The control box on a stair climber's handlebar needs a lid. The datum is the handlebar's axis at the box's middle.

The box measures 76 mm along the column and 214 mm along the bar, with 6 mm corners and 3 mm walls. Its rim lies 14.5 mm above the axis. The column's two tubes, 28.575 mm deep, run in under the lid, with their faces 0.2 mm below the rim. The 19.05 mm bar leaves through both end walls, in slots 19.4 mm wide that are open up to the rim. These openings have to be closed above the bar. Four bosses for 3.5 mm tapping screws stand 28 mm up and down the column and 46 mm left and right.

A headrest slides across the front of the lid: its board passes 22.3 mm above the axis, and the screw heads, 2.9 mm high, must clear it too. Hands and wet cloths touch the lid daily. Yearly need: 150.

The headrest leaves 7.8 mm over the box's rim, and the screw heads use 2.9 of it. A plate of 3.5 mm keeps 1.4 mm free and is still stiff across the box.

I print the lid in PA12 powder. At 150 a year a mould isn't worth making, and the two closing tongues come with it. Each tongue is 18.8 mm wide and 3 mm thick, the same as the box's wall, so it drops into the slot with 0.3 mm at each side. Its lower edge is hollowed to 19.4 mm and sits over the bar. Together, wall and tongue close the opening above the bar.

The tongues end 5 mm above the axis, where the hollow leaves their tips 1.1 mm thick. PA12 powder needs about 0.8 mm. If the tongues reached down to 3 mm above the axis, their tips would be only 0.2 mm thick, and would come out ragged or break off. The price is a gap beside the bar, 1.6 mm at its widest.

The outline follows the box, with the same 6 mm corners. The outer edge is rounded by 2 mm, because hands pass over it. Four plain 3.8 mm holes let the tapping screws through, so they pull the lid down on the rim.

The part in FreeCAD (millimetres):

```python
"""Control lid. X runs up the column and Z out of the box; the handlebar's axis at the box's middle lies at (1056, 0, 0)."""

import FreeCAD as App
import Part
from FreeCAD import Vector

SIDES = (-1, 1)
PLAY = 0.6  # of a tongue in the box's slot, both sides together
TUBE_H = 28.575
FACE_N = TUBE_H / 2
BAR_S = 1056
BAR_HOLE = 19.4
BOX_S = (1018, 1094)
BOX_Y = 107
BOX_WALL = 3
BOX_R = 6
BOX_SCREWS = [(s, k * 46) for s in (1028, 1084) for k in SIDES]
LID_N, LID_T = FACE_N + 0.2, 3.5
TONGUE_END = 5  # above the bar's axis; below 4.5 the hollow thins the tongue's tips too far for PA12 powder


def bore(part, d, depth, at, way):
    """Cuts a plain hole into the part being built."""
    return part.cut(Part.makeCylinder(d / 2, depth, Vector(*at), Vector(*way)))


part = Part.makeBox(BOX_S[1] - BOX_S[0], 2 * BOX_Y, LID_T, Vector(BOX_S[0], -BOX_Y, LID_N))
part = part.makeFillet(BOX_R, [e for e in part.Edges if e.BoundBox.ZLength > LID_T / 2])
part = part.makeFillet(2, [e for e in part.Edges if e.CenterOfMass.z > LID_N + LID_T - 0.01])

width = BAR_HOLE - PLAY
tongues = [
    Part.makeBox(
        width,
        BOX_WALL,
        LID_N - TONGUE_END,
        Vector(BAR_S - width / 2, k * (BOX_Y - BOX_WALL / 2) - BOX_WALL / 2, TONGUE_END),
    )
    for k in SIDES
]
part = part.multiFuse(tongues).removeSplitter()

part = bore(part, BAR_HOLE, 2 * BOX_Y, (BAR_S, -BOX_Y, 0), (0, 1, 0))
for s, y in BOX_SCREWS:
    part = bore(part, 3.8, LID_T, (s, y, LID_N), (0, 0, 1))

result = part
Part.show(result)
```
